- Holds the pivot of a gripper's swinging finger at the front of a round barrel.
- Datum: the barrel's front face, on its axis; z forward, x toward the fixed jaw.
- Barrel: 6061-T6, 15.96 mm outside; bore 13 H7, 7.5 mm deep.
- Pivot: a 3 x 16 mm dowel across the axis, at x = 3.5, z = 10.5. It must stay put while the finger turns on it.
- Finger: an 8 mm wide tongue on the pivot, 16 mm wide beyond. Those wider shoulders stay 5 mm from the pivot as it swings 90 degrees from z to +x. Behind the pivot the tongue ends in a heel, which reaches back to z = 0.4 while the finger is open.
- A rod of 8.9 mm diameter, with link and finger already pinned to it, goes in from the front along the axis.
- The fixed jaw begins at x = 8.5.
- Load: 84 N pulling forward at the pivot, once every 40 s.
- 160 a year.

The pull is straight out of the barrel, so a press fit can carry it and no screw is needed. The spigot is 7 mm long and 13.06 mm in diameter, turned to h7, which leaves it 0.024 to 0.060 mm larger than the bore. I estimate that it holds 400 N; a pull test should confirm that. A 9 mm bore runs right through for the rod, widened to 10 mm at the rear to let the link lean and the finger's heel dip in.

Two ears, 3.9 mm each, leave an 8.2 mm gap for the tongue. The pivot's hole is reamed to 2.98 mm through both, so the dowel is gripped. It bears with 84 / (3 x 7.5) = 3.7 MPa.

The ears end at x = 8 and z = 15, which clears both the fixed jaw and the finger's shoulders by 0.5 mm. A square corner there would stand 6.4 mm from the pivot and foul the finger. Rounded to 4 mm, it stays within 4.7 mm. Spigot and bore are turned from 6061-T6, then the ears are milled.

CAD program (FreeCAD, mm):

```python
"""Fork. The barrel's front face, the brief's datum, lies at z = 28 here."""

import FreeCAD as App
import Part
from FreeCAD import Vector

PIN_PRESS = 0.02
PIN_LEAD = 0.3  # chamfer at the mouth of a pin's hole
BARREL_TOP = 28
ROD_BORE = 9
FORK_SEAT, FORK_PRESS, FORK_FOOT, FORK_BORE = 13, 0.06, 21, 10
FORK_D, FORK_BACK, FORK_FRONT, FORK_TOP, FORK_ROUND = 19.5, -7, 8, 43, 4
FORK_FLOOR, FORK_GAP, GAP_LEAD = 29, 8.2, 0.4
JAW_WIDTH = 16
PIVOT, PIVOT_PIN = (3.5, 38.5), 3
Y = Vector(0, 1, 0)
Z = Vector(0, 0, 1)


def reamed(at, along, d, length, lead):
    r = d / 2
    return turn([(0, 0), (r + lead, 0), (r, lead), (r, length), (0, length)], at, along)


def turn(points, at=Vector(0, 0, 0), along=Z):
    """Revolves a half section (radius, height) about an axis."""
    section = [Vector(r, 0, h) for r, h in points]
    solid = Part.Face(Part.makePolygon(section + section[:1])).revolve(Vector(0, 0, 0), Z, 360)
    solid.Placement = App.Placement(at, App.Rotation(Z, along))
    return solid


def lead_in(z, width, way):
    """Chamfers both edges of a gap that runs along x, and opens at the height z toward `way`."""
    half = width / 2 + GAP_LEAD
    points = [(-half, z), (half, z), (width / 2, z - way * GAP_LEAD), (-width / 2, z - way * GAP_LEAD)]
    section = [Vector(-FORK_D, y, h) for y, h in points]
    return Part.Face(Part.makePolygon(section + section[:1])).extrude(Vector(2 * FORK_D, 0, 0))


FORK_SHAPE = [(FORK_SEAT / 2 - 0.4, FORK_FOOT), ((FORK_SEAT + FORK_PRESS) / 2, FORK_FOOT + 1), ((FORK_SEAT + FORK_PRESS) / 2, BARREL_TOP),
    (FORK_D / 2, BARREL_TOP), (FORK_D / 2, FORK_TOP)]
FORK_WAYS = [  # the rod's way in from the front, and room for the link to lean
    Part.makeCylinder(ROD_BORE / 2, FORK_TOP + 0.5 - FORK_FOOT, Vector(0, 0, FORK_FOOT)),
    Part.makeCylinder(FORK_BORE / 2, FORK_FLOOR + 1 - FORK_FOOT, Vector(0, 0, FORK_FOOT)),
]
FORK_HOLES = [reamed(Vector(PIVOT[0], -JAW_WIDTH / 2, PIVOT[1]), Y, PIVOT_PIN - PIN_PRESS, JAW_WIDTH, lead=PIN_LEAD)]

fork = turn([(0, FORK_FOOT), *FORK_SHAPE, (0, FORK_TOP)])

ears = Part.makeBox(FORK_FRONT - FORK_BACK, JAW_WIDTH, FORK_TOP - FORK_FOOT, Vector(FORK_BACK, -JAW_WIDTH / 2, FORK_FOOT))
corners = [e for e in ears.Edges if abs(e.CenterOfMass.z - FORK_TOP) < 0.001 and abs(e.CenterOfMass.y) < 0.001]
fork = fork.common(ears.makeFillet(FORK_ROUND, corners))

fork = fork.cut(Part.makeBox(FORK_D, FORK_GAP, FORK_TOP, Vector(-FORK_D / 2, -FORK_GAP / 2, FORK_FLOOR)))
fork = fork.cut(lead_in(FORK_TOP, FORK_GAP, 1))
for hole in FORK_WAYS + FORK_HOLES:
    fork = fork.cut(hole)

result = fork.removeSplitter()
Part.show(result)
```
